Mixed cards fall onto this piece inside a card shuffler, and the player draws it out to take the pack. Players want to see the pile from the front.

The pack is up to 104 cards of 63.5 x 88.9 mm, 33 mm high and about 190 g, long side along the travel. The tray slides loose in a well, with no catch. Measured from the well's front edge at floor level, the well is 93.6 mm deep. Its floor is 67.9 mm wide at the front and 66.3 at the rear, and it opens 69 mm wide and 52 mm high at the front. Its rear wall stops the tray. A flap hangs 47 mm above the floor. A start bar projects 11.5 mm in front, 2 mm below floor level, and a thumb must still reach it.

Dry indoor use; 200,000 a year.

I mould it in clear polystyrene, which shows the pile and is stiff enough for a 190 g pack. The floor is 2 mm thick and 65.6 mm wide, so it keeps 0.7 mm of play at the narrow rear end. At 93.8 mm long it meets the rear wall just before the front panel touches the housing.

A round notch of 13.5 mm radius in each side leaves 38.6 mm of floor between them. About 12 mm of card edge is then bare on both sides, and finger and thumb can lift the whole pack.

The front panel is 2.4 mm thick at its foot, thinning with the draft to 1.4 at the top, and 70 mm wide, 56 mm high in the middle and about 30 at the sides. Its upright ribs run along the mould's pull and taper to domed ends. With them the front is less than 4 mm deep, which leaves over 7 mm of the start bar free for the thumb.

The part in OpenSCAD (millimetres):

```openscad
/* Tray. */

$fn = 96;

LENGTH = 205;
WALL = 2;
DRAFT = 0.5;
TRAY_HALF = 35;
TRAY_FLOOR_HALF = 32.8;
TRAY_LENGTH = 93.8;
TRAY_FRONT_T = 2.4;
FINGER_R = 13.5;
TRAY_SHOULDER = 30;
TRAY_HOLLOW = [19.5, 36.5];
TRAY_TAB = [13, 56];
RIB_PITCH = 3.7;
RIB_R = 1.5;
RIB_TOPS = [53, 53, 53, 53, 36, 32.5, 30, 28.5, 27.5, 26.5];

eps = 0.01;
root = TRAY_FRONT_T;
height = TRAY_TAB[1];
shoulder = [TRAY_HALF - lean(TRAY_SHOULDER, 1), TRAY_SHOULDER];
notch = TRAY_LENGTH / 2;

function lean(height, angle = DRAFT) = height * tan(angle);

function arc(center, radius, from, to, steps) =
    [for (i = [0:steps])
        let (a = from + (to - from) * i / steps)
        center + radius * [cos(a), sin(a)]];

function bezier(a, b, c, d, t) =
    pow(1 - t, 3) * a + 3 * t * pow(1 - t, 2) * b + 3 * t * t * (1 - t) * c + pow(t, 3) * d;

function span(v) = abs(v[0]) + abs(v[1]);

// A smooth cubic curve through three points, with these directions at its ends.
function spline(a, b, c, first, last, steps = 32) =
    let (
        h0 = norm(b - a),
        h1 = norm(c - b),
        d0 = (b - a) / h0,
        d1 = (c - b) / h1,
        bend = (d1 - d0) / (h0 + h1),
        m0 = first * span(d0 - bend * h0) / span(first),
        m2 = last * span(d1 + bend * h1) / span(last),
        m1 = (3 * (d0 / h0 + d1 / h1) - m0 / h0 - m2 / h1) / (2 / h0 + 2 / h1)
    )
    concat(
        [for (i = [0:steps - 1])
            bezier(a, a + m0 * h0 / 3, b - m1 * h0 / 3, b, i / steps)],
        [for (i = [0:steps])
            bezier(b, b + m1 * h1 / 3, c - m2 * h1 / 3, c, i / steps)]
    );

// A round rib that has this radius at z0 and tapers to a domed end.
module domed(radius, z0, z1) {
    angle = 0.6;
    tip = radius - lean(z1 - z0, angle);
    r = tip - 0.1;
    center = [tip + lean(r, angle) - r / cos(angle), z1 - r];
    rotate_extrude($fn = 48)
        polygon(concat(
            [[0, z0], [radius, z0]],
            arc(center, r, angle, 90, 8),
            [[0, z1]]
        ));
}

// The outline runs on below z = 0, so that only the shoulders and the tab are rounded.
module front() {
    foot = 5;
    curve = spline(shoulder, TRAY_HOLLOW, TRAY_TAB, [-1, 0.15], [-0.08, 1]);
    side = concat([[TRAY_HALF + lean(foot, 1), -foot]], curve);
    offset(r = 2.5) offset(delta = -2.5)
        polygon(concat(
            side,
            [for (i = [len(side) - 1:-1:0]) [-side[i][0], side[i][1]]]
        ));
}

module drafted() {
    top = height + eps;
    rotate([90, 0, 90])
        linear_extrude(LENGTH, center = true)
            polygon([[-root, 0], [0, 0], [-lean(top), top], [lean(top) - root, top]]);
}

module ribs() {
    difference() {
        for (k = [1 - len(RIB_TOPS):len(RIB_TOPS) - 1])
            translate([k * RIB_PITCH, 0.3 - root, 0])
                rotate([-DRAFT, 0, 0])
                    domed(RIB_R, -1, RIB_TOPS[abs(k)]);
        translate([0, 0, -2.5])
            cube([LENGTH, 20, 5], center = true);
    }
}

module floor_plate() {
    linear_extrude(WALL) {
        offset(r = 2) offset(delta = -2)
            difference() {
                translate([-TRAY_FLOOR_HALF, -1])
                    square([2 * TRAY_FLOOR_HALF, TRAY_LENGTH + 1]);
                // finger notches
                for (x = [-TRAY_FLOOR_HALF, TRAY_FLOOR_HALF])
                    translate([x, notch])
                        circle(r = FINGER_R);
            }
        // square corners at the front
        translate([-TRAY_FLOOR_HALF, -1])
            square([2 * TRAY_FLOOR_HALF, 5]);
    }
}

// The fillet between the floor and the leaning front.
module floor_fillet() {
    r = WALL / 2;
    center = [r / cos(DRAFT) - lean(WALL + r), WALL + r];
    touch = center - r * [cos(DRAFT), sin(DRAFT)];
    rotate([90, 0, 90])
        linear_extrude(2 * TRAY_FLOOR_HALF, center = true)
            polygon(concat(
                arc(center, r, 270, 180 + DRAFT, 24),
                [[-1, touch[1]], [-1, WALL / 2], [center[0], WALL / 2]]
            ));
}

module tray() {
    intersection() {
        translate([0, eps, 0])
            rotate([90, 0, 0])
                linear_extrude(root + 2 * eps)
                    front();
        drafted();
    }
    ribs();
    floor_plate();
    floor_fillet();
}

union() {
    tray();
}
```
